A robot's gripper hangs on an aluminium ring that is tilted 35.5° to the tool plate, and two equal supports, 70 mm apart, join ring and plate. Take the plate's face as x = 0 and its centre as y = 0, in the plane of one support. The plate is 200 mm across and can be welded to. The ring's rear face passes through x = 68.5, y = −28.0 and x = 126.6, y = 53.4; at both points an M8 screw comes square through the ring and needs a thread. Together the supports carry 1,200 N, acting about 190 mm in front of the plate, in any direction. The yearly number is 800.

The thread sets the thickness. The M8 screws enter the edge of the support, so I take 20 mm S235 plate, which leaves 6 mm of steel on each side of the thread. The holes are tapped 18 mm deep, square to the tilted edge.

The outline is four straight cuts by laser. One edge, 125 mm long, stands on the tool plate and is welded there. The opposite edge lies at 35.5° to it and is 137 mm long, enough to carry the ring beyond both screws. The other two sides simply join their ends.

The worst load is sideways, across the thickness. It gives 1,200 × 0.19 = 228 N m at the weld, and two roots of 125 × 20 mm have 16,700 mm³ between them: 14 MPa, even if the ring lent no support. In the plane of the plates it is far less.

A bent bracket from thinner sheet would need welded nuts for the ring. Here the plate is the thread. The piece is tumbled to take off the burr.

CAD program (build123d, mm):

```python
"""Tool web."""

import math
from collections import namedtuple
from build123d import *

POSE = {"A1": -46.5, "A2": -21, "A3": 40.5, "A4": 0, "A5": 35, "A6": 0}
LEAD = 0.8
PITCH = {3: 0.5, 4: 0.7, 5: 0.8, 6: 1, 8: 1.25, 10: 1.5, 12: 1.75, 16: 2, 20: 2.5, 24: 3}
TOOL_WEB = 20
TOOL_DROP = 72
TOOL_SHIFT = 45
TOOL_TILT = 90 - POSE["A2"] - POSE["A3"] - POSE["A5"]
CUT = Mode.SUBTRACT
WAYS = {"+X": (1, 0, 0), "-X": (-1, 0, 0), "+Y": (0, 1, 0), "-Y": (0, -1, 0), "+Z": (0, 0, 1), "-Z": (0, 0, -1)}


def side(way, x=0, y=0, z=0):
    """The plane through a point that looks that way. Its first axis is x, or y if it looks along x."""
    return Plane((x, y, z), x_dir=(0, 1, 0) if "X" in way else (1, 0, 0), z_dir=WAYS[way])


def oblong(u0, u1, v0, v1, radius=0):
    return [(u0, v0, radius), (u1, v0, radius), (u1, v1, radius), (u0, v1, radius)]


def centred(wide, high, radius=0):
    return oblong(-wide / 2, wide / 2, -high / 2, high / 2, radius)


def outline(corners):
    """A sketch through corners (u, v) or (u, v, fillet radius)."""
    if sum(a[0] * b[1] - b[0] * a[1] for a, b in zip(corners, [*corners[1:], corners[0]])) < 0:
        corners = corners[::-1]
    points, turns = [Vector(c[0], c[1]) for c in corners], []
    for k, corner in enumerate(corners):
        here = points[k]
        if len(corner) < 3 or not corner[2]:
            turns.append([here])
            continue
        back, on = (points[k - 1] - here).normalized(), (points[(k + 1) % len(points)] - here).normalized()
        half = math.acos(back.dot(on)) / 2
        reach = corner[2] / math.tan(half)
        turns.append([here + back * reach, here + (back + on).normalized() * (corner[2] / math.sin(half) - corner[2]), here + on * reach])
    edges = []
    for turn, following in zip(turns, [*turns[1:], turns[0]]):
        if len(turn) > 1:
            edges.append(Edge.make_three_point_arc(*turn))
        if (turn[-1] - following[0]).length > 1e-6:
            edges.append(Edge.make_line(turn[-1], following[0]))
    return Face(Wire(edges))


Cut = namedtuple("Cut", "kind name face at d depth over inner point", defaults=[140])


def tapped(name, face, at, m, depth, pitch=None, over=1):
    return Cut("tapped", name, face, at, m, depth, over, pitch or PITCH[m])


def pilot_drill(cut):
    """Diameter, full depth and length of the point of the drill that makes or starts a hole."""
    d, depth = {"tapped": (cut.d - cut.inner, cut.depth + 2.5 * cut.inner), "reamed": (cut.d - 0.3, cut.depth + 1.5)}.get(cut.kind, (cut.d, cut.depth))
    return d, depth, d / 2 * math.tan(math.radians(90 - cut.point / 2))


def removed(cut):
    r, top, low = cut.d / 2, cut.over, -cut.depth
    if cut.kind == "flat":
        return Solid.extrude(outline(centred(cut.d, cut.inner, 10)), (0, 0, top))
    if cut.kind == "keyseat":
        return Pos(0, 0, low) * Solid.extrude(outline(centred(cut.inner, cut.d, r)), (0, 0, top - low))
    if cut.kind == "lands":
        return Compound([Rot(0, 0, angle - 4) * Solid.revolve(Plane.XZ * outline(oblong(r, r + 20, 0, top)), 8, Axis.Z) for angle in cut.inner])
    d, depth, point = pilot_drill(cut)
    if cut.kind == "facing":
        section = oblong(cut.inner / 2, r, 0, top)
    elif cut.kind in ("back_facing", "inner_facing"):
        section = oblong(cut.inner / 2, r, low - top, low)
    elif cut.kind == "bore":
        section = [(0, low), (r, low), (r, -LEAD), (r + LEAD, 0), (0, 0)]
    elif cut.kind == "mouth":
        section = [(0, 2 * low), (r + low, 2 * low), (r - low, 0), (0, 0)]
    elif cut.kind in ("opening", "spot", "deep_bore"):
        section = oblong(0, r, low, top)
    else:
        section = [(0, -depth - point), (d / 2, -depth), *([(d / 2, low), (r, low)] if d < cut.d else []), (r, top), (0, top)]
    return Solid.revolve(Plane.XZ * outline(section), 360, Axis.Z)


def machine(cuts):
    add([cut.face.location * Pos(*at) * removed(cut) for cut in cuts for at in cut.at], mode=CUT, clean=False)


def plate(corners, thick, holes=(), cuts=(), edge=0):
    """A flat piece; holes are (diameter, places), cut with its outline; edge: the break on both sides of these cuts."""
    with BuildPart() as piece:
        with BuildSketch():
            add(outline(corners))
            for d, places in holes:
                with Locations(*places):
                    Circle(d / 2, mode=CUT)
        extrude(amount=thick)
        if edge:
            chamfer(piece.faces().filter_by(Plane.XY).edges(), edge)
        if cuts:
            machine(cuts)
    return piece.part


WEB_EDGE, WEB_SCREW = Plane(Rot(0, 0, -TOOL_TILT) * side("+X", TOOL_DROP, TOOL_SHIFT, TOOL_WEB / 2).location), (-28, 72)
WEB_BLANK = ([(0, -40), *[tuple(WEB_EDGE.from_local_coords((u, 0, 0)))[:2] for u in (-45, 92)], (0, 85)], TOOL_WEB)
WEB_CUTS = [tapped("tool ring", WEB_EDGE, [(u, 0) for u in WEB_SCREW], 8, 18)]

result = plate(*WEB_BLANK, cuts=WEB_CUTS)
```
